A glass laser tube, 80 mm in diameter, lies in two plastic saddles, and each saddle needs a support that lets the tube be aligned. From the tube's axis, the compartment's floor is 122 mm down. The saddle is 120 mm wide and 20 mm thick, ends 75 mm down, and has two M5 threads 62 mm down and 70 mm apart, running along the tube. The floor has two M5 nuts 96 mm apart, 32 mm along the tube from the saddle's middle. The tube must move at least 5 mm up and down and 4 mm sideways. Each support carries 20 N, and a 5 g jolt along the tube in transport. Production needs 600 a year.

Height and sideways position should be set separately, so the support is an angle with one pair of slots in each leg. The upright has vertical slots, 18 × 5.6 mm, for 6 mm either way. The foot has crosswise slots, 14 × 5.6 mm, for 4 mm either way.

It is laser cut from 3 mm S235, folded once and powder coated. It is as wide as the saddle, 120 mm, which spreads the screws and keeps the tube from rocking. The upright starts 48 mm below the axis, so it backs the saddle past its screws. Starting at 46 mm would be too high: lowered by 6 mm, the glass tube would touch the upright's top edge, and the slots let it sink 0.5 mm further. Starting at 48 mm leaves 1.5 mm of air under the lowest tube and 5 mm of steel above the slots. The foot points away from the saddle, where a key reaches its screws.

A 5 g jolt is 100 N at 119 mm above the foot: 11,900 N·mm. Across the foot, the two slots leave 92 mm of metal, with a section modulus of 138 mm³, which gives 86 MPa.

CAD program (build123d, mm):

```python
"""Saddle foot. Its slots set the tube's height and its line.

The origin lies on the tube's axis, in the saddle's middle; y points up and z along the tube.
"""

import math
from build123d import *

PX = (1, 0, 0)
PY = (0, 1, 0)
PZ = (0, 0, 1)
NZ = (0, 0, -1)
CUT = Mode.SUBTRACT
BRACKET = 3
MITRE_GAP = 0.4  # between two flanges that are butt welded
TROUGH_Z = 833
BEAM_Z = 955


def at(x, y, z, up=PZ, along=None):
    """A place whose z points along up. If up is square to the program's z, the place's y points along that z."""
    along = along or (PX if abs(up[2]) > 0.99 else Vector(PZ).cross(Vector(up)))
    return Plane((x, y, z), x_dir=along, z_dir=up).location


def each(places, spots):
    return [p * s for p in places for s in spots]


def about(middle, size):
    return middle - size / 2, middle + size / 2


def on_x(x, points):
    return [(x, y, z) for y, z in points]


def on_y(y, points):
    return [(x, y, z) for x, z in points]


def on_z(z, points):
    return [(x, y, z) for x, y in points]


def sketch(points, r=0):
    face = Face(Wire.make_polygon(points))
    return face.fillet_2d(r, face.vertices()) if r else face


def slot(long, wide, depth, places):
    with BuildSketch(*[Plane(p) for p in places]) as shape:
        SlotOverall(long, wide)
    extrude(shape.sketch, amount=-depth, mode=CUT)


def ring_of(points):
    return list(zip(points, points[1:] + points[:1]))


def normal_of(points):
    return sum(((a - points[0]).cross(b - points[0]) for a, b in ring_of(points)), Vector()).normalized()


def span_on(a, way, p, q):
    """Where p-q lies along the line through a, if it lies on it."""
    if (p - a).cross(way).length + (q - a).cross(way).length < 1e-4:
        return sorted(((p - a).dot(way), (q - a).dot(way)))


def shared_edge(wall, other):
    """The stretch of edge that two walls share, as the first runs round, and whether the other runs the same way."""
    for a, b in ring_of(wall):
        way = (b - a).normalized()
        for p, q in ring_of(other):
            if (span := span_on(a, way, p, q)) and (hi := min(span[1], (b - a).length)) - (lo := max(span[0], 0)) > 1:
                return a + way * lo, a + way * hi, (q - p).dot(way) > 0


def set_back(wall, a, b, depth, t):
    """What a wall gives up along a-b for a bend, with a relief where the bend ends inside the wall."""
    normal, way = normal_of(wall), (b - a).normalized()
    inward, strips, ends = normal.cross(way), [], []
    corners = [q for (p, q), (_, r) in ring_of(ring_of(wall)) if (q - p).cross(r - q).dot(normal) > 1e-6]
    for end, out in ((a, -way), (b, way)):
        free = any((end - c).length < 1e-4 for c in corners)
        ends.append(end + out * 4 * depth * free)
        if not free:
            strips.append([end + out * u + inward * v for u, v in ((0, -300), (t, -300), (t, depth + t), (0, depth + t))])
    return [sketch(s) for s in [*strips, [ends[0] - inward, ends[1] - inward, ends[1] + inward * depth, ends[0] + inward * depth]]]


def fold(t, out, *outlines, welded=False):
    """Sheet metal from the sharp outlines of one of its two skins. The first faces out; each later one is a flange on the
    first wall that it shares an edge with, bent at an inside radius of t. Other shared edges stay open corners, but for welded mitres."""
    walls = [[Vector(p) for p in o] for o in outlines]
    if normal_of(walls[0]).dot(Vector(out)) < 0:
        walls[0].reverse()
    strips, bends = [[] for _ in walls], []
    for i, wall in enumerate(walls):
        met = [(j, edge) for j in range(i) if (edge := shared_edge(walls[j], wall))]
        if met and met[0][1][2]:
            wall.reverse()
        for j, (a, b, _) in met:
            n0, n1 = normal_of(walls[j]), normal_of(wall)
            convex, angle = n1.cross(a - b).dot(n0) < 0, n0.get_angle(n1)
            depth = (2 * t if convex else t) * math.tan(math.radians(angle / 2))
            if j == met[0][0]:
                bends.append((j, i, a, b, depth, angle, n0 * (-2 * t if convex else t), n0.cross(n1)))
            else:
                depth = max(depth, MITRE_GAP / 2 if welded else t)
            strips[j] += set_back(walls[j], a, b, depth, t)
            strips[i] += set_back(wall, b, a, depth, t)
    faces = [sketch(w).cut(*s).faces()[0] if s else sketch(w) for w, s in zip(walls, strips)]
    for face, wall in zip(faces, walls):
        extrude(face, amount=t, dir=-normal_of(wall))
    for j, i, a, b, depth, angle, centre, axis in bends:
        way, lo, hi = (b - a).normalized(), 0, (b - a).length
        for k, hand in ((i, -1), (j, 1)):
            root = a + normal_of(walls[k]).cross(way) * hand * depth
            spans = [s for e in faces[k].edges() if (s := span_on(root, way, e @ 0, e @ 1))]
            lo, hi = max(lo, min(s[0] for s in spans)), min(hi, max(s[1] for s in spans))
        p, q, thick = root + way * lo, root + way * hi, normal_of(walls[j]) * t
        revolve(sketch([p, q, q - thick, p - thick]), Axis(root + centre, axis), angle)


def run(line, x=None, y=None, z=None):
    """The walls of a folded section: its line of corners, drawn through the span given."""
    place, (lo, hi) = (on_x, x) if x else (on_y, y) if y else (on_z, z)
    return [place(lo, [a, b]) + place(hi, [b, a]) for a, b in zip(line, line[1:])]


SADDLE_THICK = 20
SADDLE_WIDE = 120
SADDLE_SCREWS = [at(x, -62, SADDLE_THICK / 2 + BRACKET) for x in about(0, 70)]
SADDLE_FEET = [at(x, TROUGH_Z + BRACKET - BEAM_Z, 32, PY) for x in about(0, 96)]
ACROSS = [Rot(0, 0, 90)]

z, floor = SADDLE_THICK / 2, TROUGH_Z - BEAM_Z
with BuildPart() as p:
    fold(BRACKET, NZ, *run([(-48, z), (floor, z), (floor, z + 34)], x=about(0, SADDLE_WIDE)))  # the slots let the glass sink to -46.5
    slot(18, 5.6, BRACKET, each(SADDLE_SCREWS, ACROSS))
    slot(14, 5.6, BRACKET, SADDLE_FEET)

result = p.part
```
